- Job: keep water and clippings out of a mower's electrical box where a wheel gearbox fills an opening in its floor.
- Datum: the inside corner where side wall and end wall meet, at the floor's top face.
- Floor opening: 91 mm from the side wall, 160 from the end wall, open to both walls.
- Gearbox top: flat, level with the floor, covering 0 to 85 from the side wall and 11 to 155 from the end wall. Its edges at 11 and 155 are rounded to 3 radius.
- Out of it rises a round neck of 56 diameter, centred 42.5 from the side wall and 45 from the end wall.
- The neck carries an 80 mm square motor flange, 30 above the floor. Motor and gearbox are already bolted in when this part is fitted.
- Left and right corners are mirror images.
- No load except vibration and small height differences.
- 1,200 a year.

The gaps are 5 to 11 mm wide and the floor and the gearbox's top are only nominally level, so the part has to be soft. I use 3 mm EPDM sheet, bedded in sealant, which follows a small step and stands weather. A steel-rule die cuts the whole outline in one stroke.

The piece measures 99 × 168 mm and laps 8 mm onto the floor on its two free sides. The motor is already in place, so a closed hole could not pass over it. I cut a 56 mm slot, open to the side wall, and slide the seal in round the neck under the flange. The slot is as wide as the neck, and the soft rubber gives as it slides. It lies wholly over the gearbox's top, so a gap round the neck opens no leak, but at its mouth the joint between gearbox and side wall lies bare for 56 mm.

The narrowest lap is 6 mm, on the arm along the end wall; the gearbox's rounded edge leaves only 3 mm of it flat, and it relies on the sealant. On the two walls the sheet has no lap at all: its 3 mm edge only butts against them, beside gaps of up to 11 mm. So once the seal is in, a 5 mm fillet of sealant must be run along both walls, with a long nozzle under the flange, and on across the slot's mouth. The sheet is flat and plain, so turned over it fits the opposite hand.

The part in FreeCAD (millimetres):

```python
"""Drive seal. Bedded in sealant on the floor and on the gearbox, it shuts the gap between them. Its origin is in the brief's datum corner, but halfway through the sheet, 1.5 above the floor. The side wall is at x = 0 and the end wall at y = 0; the sheet lies toward -x and -y."""

import FreeCAD as App
import Part
from FreeCAD import Vector

HALF_WIDTH = 380
HALF_BAY = 325
BOX_DEPTH = 203
WALL = 3
SIDE_PLATE = 6
HALF_INSIDE = HALF_WIDTH - SIDE_PLATE
MOTOR_NOTCH, NOTCH_LAP, NOTCH_SEAL = (91, 160), 8, 3  # the gearbox stands in it, under a rubber seal
HALF_BASE = 430
AXLE_Y = HALF_BASE - HALF_BAY
GEAR_WIDTH = 85
GEAR_CENTRES = 50
GEAR_NECK = 56
GEAR_X = HALF_INSIDE - GEAR_WIDTH / 2

NECK_AT = (GEAR_X - HALF_INSIDE, AXLE_Y + GEAR_CENTRES - BOX_DEPTH + WALL)
SEAL_CORNERS = [(0, 0), (-MOTOR_NOTCH[0] - NOTCH_LAP, 0), (-MOTOR_NOTCH[0] - NOTCH_LAP, -MOTOR_NOTCH[1] - NOTCH_LAP), (0, -MOTOR_NOTCH[1] - NOTCH_LAP),
                *((x, NECK_AT[1] + s * GEAR_NECK / 2) for x, s in ((0, -1), (NECK_AT[0] - GEAR_NECK / 2, -1), (NECK_AT[0] - GEAR_NECK / 2, 1), (0, 1)))]
SEAL_ROUNDS = [Vector(*SEAL_CORNERS[index], 0) for index in (2, 5, 6)]

points = [Vector(x, y, -NOTCH_SEAL / 2) for x, y in SEAL_CORNERS]
seal = Part.Face(Part.makePolygon(points + points[:1])).extrude(Vector(0, 0, NOTCH_SEAL))
round_edges = [e for e in seal.Edges if any(e.CenterOfMass.distanceToPoint(p) < 0.01 for p in SEAL_ROUNDS)]
seal = seal.makeFillet(NOTCH_LAP, round_edges)

result = seal
Part.show(result)
```
